- One stands at each break of a 690 V, 100 A pole. It holds two steel arc plates, shields the fixed contact's leg from the arc and keeps the contact's pad down.
- Datum: the pad's front face, and the pole's middle.
- Contact: the 9.2 mm wide pad turns forward into a leg, whose inner face is 19 mm from the middle. Inner bend radius 2.6 mm.
- The pad's seat is 9.14 mm wide and rises 1 mm above the pad.
- Plates: 1 mm thick, 1.4 and 3.7 mm above the pad. They are 11.2 mm wide up to 16.7 mm from the middle, then 6.4 mm wide up to 17.4 mm. Baffles in the channel, 10.7 mm from the middle, keep them from sliding out toward the bridge.
- The cover lies 34.8 mm above the pad. Its locating block, 6.4 mm wide and 2 mm high, spans 15.8 to 17.7 mm.
- The live bridge moves up to 12.5 mm from the middle.
- Arc gas must pass to the back through the channel, 13.9 mm wide.
- A welded contact may lift the pad, 9.5 mm from the middle, with 260 N, half the carrier's 520 N.
- 360,000 a year.

Three jobs meet in the same corner of the pole, so one post between pad and cover does them all. It is moulded in flame-retardant glass-filled nylon, since an arc burns beside it.

The post is a U in section, 9 × 4 mm with 1.2 mm walls, open toward the arc. Its back wall covers the contact's leg over the full height. At 34.8 mm it just fills the space under the cover, so the pad cannot rise. At the lower slot, where the rounded foot thins the back wall to 0.9 mm, 10.8 mm² of section remains, so 260 N gives about 24 MPa on average. It acts beside the post, so the edges take more, to be tested.

The foot is rounded to 2.6 mm, so it beds into the contact's bend, and the seat holds it sideways. The cover's block enters the hollow at the top with 0.1 mm to spare at each side.

Two slots in the cheeks are 1.2 mm high. With its zinc, the plates' 1 mm sheet can run to about 1.1 mm, and would jam in slots of exactly the nominal thickness. Nominal plates can each lean about 0.5 mm toward the other at their tips, and 1.3 mm lies between them. The baffles keep the plates in. Hollow and slots all open the same way, so one core forms them without slides. About 2.4 mm stays free at each side for the gas, 1.3 mm at the plates.

The part in build123d (millimetres):

```python
"""Arc chute."""

from build123d import *

WEB = 1.2
PLAY = 0.2
RIM_Z = 46
STRIP_W = 9.2
STRIP_T = 3.2
STRIP_R = 2.6
PAD_Z = 8
LEG_Y = 19
PAD_TOP = PAD_Z + STRIP_T
CHUTE_Y = 15
SPLITTER_T = 1
SPLITTER_ZS = (1.4, 3.7)
SPLITTER_SPAN = (10.8, 16.7)


def block(x, y, z, mode=Mode.ADD):
    """A box between limits; a single number is a width about the middle."""
    spans = [s if isinstance(s, tuple) else (-s / 2, s / 2) for s in (x, y, z)]
    with Locations(tuple((a + b) / 2 for a, b in spans)):
        Box(*(abs(b - a) for a, b in spans), mode=mode)


with BuildPart() as chute:
    block(STRIP_W - PLAY, (CHUTE_Y, LEG_Y), (0, RIM_Z - PAD_TOP))
    fillet(chute.edges().filter_by(Axis.X).group_by(Axis.Z)[0].sort_by(Axis.Y)[-1], STRIP_R)
    block(STRIP_W - PLAY - 2 * WEB, (CHUTE_Y, LEG_Y - WEB), (SPLITTER_ZS[0], RIM_Z), Mode.SUBTRACT)
    for z in SPLITTER_ZS:
        block(STRIP_W, SPLITTER_SPAN, (z, z + SPLITTER_T + PLAY), Mode.SUBTRACT)  # play for thick, zinc-plated sheet

result = chute.part
```
